This upright stands on the right of a delivery robot's welded steel frame and carries half the deck. Heights are from the floor, y from the body's middle toward the tail, x from the centreline.
1. Outer face at x = 130, flat, because a suspension arm swings beside it.
2. Deck underside 235 high, where a rib bears all along x = 114; M6 screws at x = 114, y = −255, 0, 255. Load up to 1,100 N, with a full tote at the deck's side edge.
3. A 20 mm shaft passes at y = 230, height 66, with up to 940 N. Its holder takes two M6, 48 apart, level.
4. Floor sheet: top at 47, 2.28 thick, with slots for 20 mm tabs at y = −220, −130, 130, 230.
5. In front, a shelf with its top at 100.8 runs from y = −360 to −245, where it turns down to the floor.
6. Cross sheets: 4.76 thick from y = 85 to 89.76, passing through up to 140 high; 1.9 thick from y = 263 to 264.9 and, above the shelf, from y = −271.9 to −270, both ending at the wall.
7. Wheel cables pass near y = −15, 85 to 160 high, moving freely. Four push-in ties, 4.8 holes: y 73 and 130, heights 168 and 203.
8. 150 a year.

The deck needs a ledge and the shaft needs a stiff upright, so I fold both from one sheet: 1.9 mm S235, laser-cut, with a single bend. The 28 mm flange turns inward along 560 mm of the top and leaves the outside flat. The deck's 1,100 N act 15 mm from the web: 16,500 N mm over 560 × 1.9²/6 = 337 mm³ is 49 MPa. Three 8.7 mm holes take clinch nuts for the deck screws.

Four tabs fix the wall in the floor. A slot from below lets it straddle the thick cross plate. At the rear its lower part runs 3 mm past the cross sheet, which leaves a land for the weld. The front steps up to stand on the shelf.

The shaft's hole is 20.6 mm, so the bolted holder sets the position and not the laser cut. The middle window, 100 × 124 mm, passes the wheel's cables. Two more windows take out weight. All have 15 mm corners.

The part in OpenSCAD (millimetres):

```openscad
// Right wall. The robot's right is -x here, so the brief's x = 130 is x = -130.

$fn = 96;
eps = 0.01;

FRAME_T = 1.9;
FLOOR_T = 2.28;
PLATE_T = 4.76;
CLEAR_6 = 6.6;
CLINCH_6 = 8.7;  // shank
BODY_Y = 15;
DECK_Z = 260;
DECK_H = 25;
RAIL_X = 114;
DECK_SCREW_YS = [-240, 15, 270];
FLOOR_Z = 47;
TAB_L = 20;
TAB_PLAY = 0.25;
WALL_TAB_YS = [-220, -130, 130, 230];
WALL_X = 130;
WALL_TOP_Y = 280;
WALL_END_Y = 355;
WALL_FLANGE = 28;
WALL_KNEE_Z = 165;
WALL_WINDOWS = [[0, 124, 100, 124], [-160, 148, 130, 126], [187, 167, 84, 86]];  // y, z, length, height
WINDOW_R = 15;
SHELF_Y = 245;
REAR_BULKHEAD_Y = 263;
WELD_LAND = 3;
JAW_Y = 85;
JAW_TOP_Z = 140;
TIE_YS = [73, 130];
TIE_ZS = [168, 203];
TIE_HOLE = 4.8;
FRAME_TOP_Z = DECK_Z - DECK_H;
CASTER_H = 96;
PIVOT_Y = 245;
PIVOT_Z = 66;
SHAFT_HOLE = 20.6;
MOUNT_HOLES = 48;
FOOT_TOP_Z = CASTER_H + PLATE_T;

bend_z = FRAME_TOP_Z - 2 * FRAME_T;
tail = REAR_BULKHEAD_Y + FRAME_T + WELD_LAND;

// Section of a square bend, inside radius t, and its leg. The sheet comes up from below, its outer face on x = 0.
module flange_profile(t, height) {
    polygon([
        [0, -eps],
        for (a = [180:-5:90]) [2 * t + 2 * t * cos(a), 2 * t * sin(a)],
        [height, 2 * t],
        [height, t],
        for (a = [90:5:180]) [2 * t + t * cos(a), t * sin(a)],
        [t, -eps]
    ]);
}

// Tabs under an upright sheet, as deep as the floor sheet is thick.
module tabs(ys) {
    for (y = ys)
        translate([y - TAB_L / 2, FLOOR_Z - FLOOR_T])
            square([TAB_L, FLOOR_T + eps]);
}

// The upright sheet, y across and z up.
module wall_profile() {
    difference() {
        union() {
            polygon([
                [tail, FLOOR_Z], [tail, WALL_KNEE_Z],
                [WALL_TOP_Y, WALL_KNEE_Z], [WALL_TOP_Y, bend_z],
                [-WALL_TOP_Y, bend_z], [-WALL_TOP_Y, WALL_KNEE_Z],
                [-WALL_END_Y, FOOT_TOP_Z + 14], [-WALL_END_Y, FOOT_TOP_Z],
                [-SHELF_Y, FOOT_TOP_Z], [-SHELF_Y, FLOOR_Z]
            ]);
            tabs(WALL_TAB_YS);
        }

        // it straddles the thick cross plate
        translate([JAW_Y - TAB_PLAY / 2, FLOOR_Z - eps])
            square([PLATE_T + TAB_PLAY, JAW_TOP_Z - FLOOR_Z + TAB_PLAY + eps]);

        for (w = WALL_WINDOWS)
            translate([w[0], w[1]])
                offset(r = WINDOW_R)
                    square([w[2] - 2 * WINDOW_R, w[3] - 2 * WINDOW_R], center = true);

        for (y = TIE_YS, z = TIE_ZS)
            translate([y, z])
                circle(d = TIE_HOLE);

        translate([PIVOT_Y - BODY_Y, PIVOT_Z]) {
            circle(d = SHAFT_HOLE);
            for (side = [-1, 1])
                translate([side * MOUNT_HOLES / 2, 0])
                    circle(d = CLEAR_6);
        }
    }
}

module right_wall() {
    difference() {
        union() {
            translate([-WALL_X, 0, 0])
                rotate([90, 0, 90])
                    linear_extrude(height = FRAME_T)
                        wall_profile();

            translate([-WALL_X, 0, bend_z])
                rotate([90, 0, 0])
                    linear_extrude(height = 2 * WALL_TOP_Y, center = true)
                        flange_profile(FRAME_T, WALL_FLANGE);
        }

        for (y = DECK_SCREW_YS)
            translate([-RAIL_X, y - BODY_Y, FRAME_TOP_Z - FRAME_T - eps])
                cylinder(d = CLINCH_6, h = FRAME_T + 2 * eps);
    }
}

right_wall();
```
